Stator sheets are needed for a tiny brushless motor, 19,200 a year. The stack is bonded on a 4.8 mm tube and has 2.1 mm of height. Round it turns a ring of twelve magnets with an 11.3 mm bore, at about 44,000 rpm under load. The stack carries nine coils, each of 12 turns of 0.2 mm enamelled wire, over an insulating coat 0.1 mm thick, and the wire is laid in from outside through the slots. The motor gives 4.8 mN m at its peak.

Twelve poles at 44,000 rpm make the field alternate at 4.4 kHz, so the core has to be thin insulated sheet. I use M270-35A, 0.35 mm thick; six sheets fill the 2.1 mm. Thinner sheet would make less heat but needs more pieces a stack. At 19,200 a year a stamping die pays.

The outside is 11 mm, which leaves a 0.15 mm air gap to the magnets. The bore is 4.84 mm, for a film of glue on the tube. Nine teeth carry the nine coils. They are 1 mm wide and parallel, so the wire lies in even layers: two layers of six turns fit between yoke and shoe.

The yoke is 0.7 mm at its thinnest. Each tooth's flux splits both ways there, so it needs only half a tooth's width. The shoes leave slots 0.8 mm wide, or 0.6 mm after coating, enough for 0.2 mm wire to pass.

The model, in CadQuery:

```python
"""Lamination."""

from math import atan2, cos, degrees, radians, sin, sqrt
import cadquery as cq

TUBE_D = 4.8
STATOR_D = 11
TEETH = 9
LAMINA_T = 0.35
YOKE_D, TOOTH_W, SHOE_R, SLOT_GAP = 6.4, 1, 4.95, 0.8
GLUE = 0.04


def polar(radius, angle):
    return radius * cos(radians(angle)), radius * sin(radians(angle))


def stator_slot():
    """The slot between two teeth, on +x."""
    half = 180 / TEETH
    flank = lambda r: polar(r, half - degrees(atan2(TOOTH_W / 2, sqrt(r * r - TOOTH_W**2 / 4))))
    upper = [flank(YOKE_D / 2), flank(SHOE_R), (SHOE_R + 0.1, SLOT_GAP / 2), (STATOR_D / 2 + 0.2, SLOT_GAP / 2)]
    return [*upper, *[(x, -y) for x, y in reversed(upper)]]


lamination = (
    cq.Workplane("XY")
    .circle(STATOR_D / 2)
    .circle((TUBE_D + GLUE) / 2)
    .extrude(LAMINA_T)
)
slot = cq.Workplane("XY").polyline(stator_slot()).close().extrude(LAMINA_T)
for i in range(TEETH):
    lamination = lamination.cut(slot.rotate((0, 0, 0), (0, 0, 1), i * 360 / TEETH))

result = lamination
```
